- The piece turns with a knee servo's output and carries a robot's lower leg.
- Datum: knee axis, x forward, z up, with the lower leg upright.
- Servo discs: 19 mm across, outer faces 50 mm apart, M3 centre thread and four M2 threads on a 14 mm circle. Only one disc drives.
- Between them the case, 38 mm along the shaft, 20 mm thick and 30 mm long from the axis, turns from upright to 32° below level at the rear. The case's near corners sweep 13.3 mm round the axis.
- The lower leg bolts up against a flat face at z = −33.5, with M2 screws at (7.5, ±7) and (−2, ±10).
- Worst load: a blocked leg at 3.43 N m stall.
- Dry rooms; 3,600 a year.

The case swings out through the top and rear, so only the front, sides and floor can be closed. I wrap them from one aluminium sheet, laser-cut and folded.

The floor hangs on a single bend at the front, 25.8 mm wide, and that bend sets the thickness. At stall, 2.5 mm sheet sees 3,430/(25.8 × 2.5²/6) = 128 MPa. With 2 mm it would be about 200, and this alloy may yield from about 160.

The front's inner face is 17 mm from the axis, clear of the case's corners, which sweep 13.3 mm. Facets at 25° lead from it to the cheeks. The cheeks are 50.4 mm apart inside, so the housing slides over the discs, and close-fit screws draw it shut. Their holes are drilled in line after bending, so that errors in the bends don't tilt the axis.

A slit frees each front corner of the floor, where two bends would otherwise meet. The front and facets also carry slots.

The model, in OpenSCAD:

```openscad
// Knee housing.

$fn = 96;
eps = 0.01;

CORNER = 1.5;  // radius of free corners
M2_CLEAR = 2.4;
M2_CLOSE = 2.2;  // close fit: these screws also locate the links
M3_CLOSE = 3.2;
SERVO_PLAY = 0.4;
DISC_SPAN = 50;
HORN_PCD = 14;
HORN_HOLES = [[HORN_PCD / 2, 0], [0, HORN_PCD / 2], [-HORN_PCD / 2, 0], [0, -HORN_PCD / 2]];
KNEE_T = 2.5;  // the floor's one bend carries the knee servo's stall torque
KNEE_HALF = (DISC_SPAN + SERVO_PLAY) / 2 + KNEE_T;
KNEE_FRONT = 19.5;
KNEE_FRONT_HALF = 14;
KNEE_FACET = 25;
KNEE_TOP = 11.5;
KNEE_BOTTOM = 33.5;
KNEE_REAR = 12;
KNEE_SLOT_W = 3;
KNEE_SLOT = [4, -25.5];
FACET_SLOT = [-4, -22.5];
FLOOR_HALF = 19;
FLOOR_REAR = 8;
FRONT_SCREW = [7.5, 7];  // shin to floor
FLANK_SCREW = [-2, 10];
SHIN_HOLES = [for (p = [FRONT_SCREW, FLANK_SCREW], side = [1, -1]) [p[0], side * p[1]]];

// From a bend's outside corner to where the flat begins.
function setback(angle, t) = 2 * t * tan(angle / 2);

// The corners of one half of an outline, followed by their mirror images about x.
function both_sides(c) = concat(c, [for (i = [len(c) - 1 : -1 : 0]) [c[i][0], -c[i][1]]]);

spread = KNEE_HALF - KNEE_FRONT_HALF;
second = 90 - KNEE_FACET;
flat = KNEE_FRONT_HALF - setback(KNEE_FACET, KNEE_T);
cheek_x = KNEE_FRONT - spread * tan(KNEE_FACET) - setback(second, KNEE_T);
height = KNEE_TOP + KNEE_BOTTOM;
floor_x = KNEE_FRONT - 2 * KNEE_T;
floor_z = 2 * KNEE_T - KNEE_BOTTOM;
slit = 3 * KNEE_T;  // a slit frees each corner of the floor

// centres of the two bends beside the front
front_bend = [floor_x, flat];
cheek_bend = [cheek_x, KNEE_HALF - 2 * KNEE_T];

module holes(points, d) {
    for (p = points) translate(p) circle(d = d);
}

// Sheet bent around a core whose corners are the bend centres.
module sheet() {
    difference() {
        offset(r = 2 * KNEE_T) children();
        offset(r = KNEE_T) children();
    }
}

// A round-ended upright slot along x, whose tips lie at the heights given.
module slot(tips, width) {
    hull()
        for (z = [tips[0] - width / 2, tips[1] + width / 2])
            translate([0, 0, z]) rotate([0, 90, 0]) cylinder(d = width, h = 3 * KNEE_T);
}

// Side view of the housing, with the servo's holes.
module cheek() {
    difference() {
        hull() {
            translate([0, -KNEE_BOTTOM]) square([KNEE_FRONT + eps, height]);
            translate([0, KNEE_TOP - KNEE_REAR]) circle(r = KNEE_REAR);
            translate([CORNER - KNEE_REAR, CORNER - KNEE_BOTTOM]) circle(r = CORNER);
        }
        holes([[0, 0]], M3_CLOSE);
        holes(HORN_HOLES, M2_CLOSE);
    }
}

// Front, facets and cheeks.
module wall() {
    difference() {
        intersection() {
            translate([0, 0, -KNEE_BOTTOM - eps])
                linear_extrude(height + 2 * eps)
                    sheet()
                        polygon(both_sides([front_bend, cheek_bend, [-KNEE_REAR - KNEE_T, cheek_bend[1]]]));
            rotate([90, 0, 0])
                linear_extrude(2 * KNEE_HALF + 2 * eps, center = true) cheek();
        }
        // front and its bends end above the floor
        translate([0, 0, -KNEE_BOTTOM - KNEE_T])
            linear_extrude(slit + KNEE_T)
                polygon(both_sides([
                    front_bend,
                    front_bend + 4 * KNEE_T * [cos(KNEE_FACET), sin(KNEE_FACET)]
                ]));
        translate([floor_x, 0, 0]) slot(KNEE_SLOT, KNEE_SLOT_W);
        for (side = [1, -1])
            translate([(front_bend[0] + cheek_bend[0]) / 2, side * (front_bend[1] + cheek_bend[1]) / 2, 0])
                rotate([0, 0, side * KNEE_FACET])
                    slot(FACET_SLOT, KNEE_SLOT_W);
    }
}

// Bend from the front down into the floor.
module floor_bend() {
    rotate([90, 0, 0])
        linear_extrude(2 * flat, center = true)
            intersection() {
                sheet() translate([0, floor_z]) square([floor_x, height]);
                translate([floor_x - KNEE_T / 2, -KNEE_BOTTOM - eps])
                    square([3 * KNEE_T, slit + 2 * eps]);
            }
}

module floor_plate() {
    translate([0, 0, -KNEE_BOTTOM])
        linear_extrude(KNEE_T)
            difference() {
                union() {
                    hull() {
                        offset(r = CORNER) offset(delta = -CORNER)
                            polygon(both_sides([
                                [floor_x - KNEE_T, flat],
                                [floor_x - 2 * KNEE_T, FLOOR_HALF],
                                [-FLOOR_REAR, FLOOR_HALF]
                            ]));
                        translate([0, -flat]) square([floor_x - KNEE_T, 2 * flat]);
                    }
                    translate([0, -flat]) square([floor_x, 2 * flat]);
                }
                holes(SHIN_HOLES, M2_CLEAR);
            }
}

union() {
    wall();
    floor_bend();
    floor_plate();
}
```
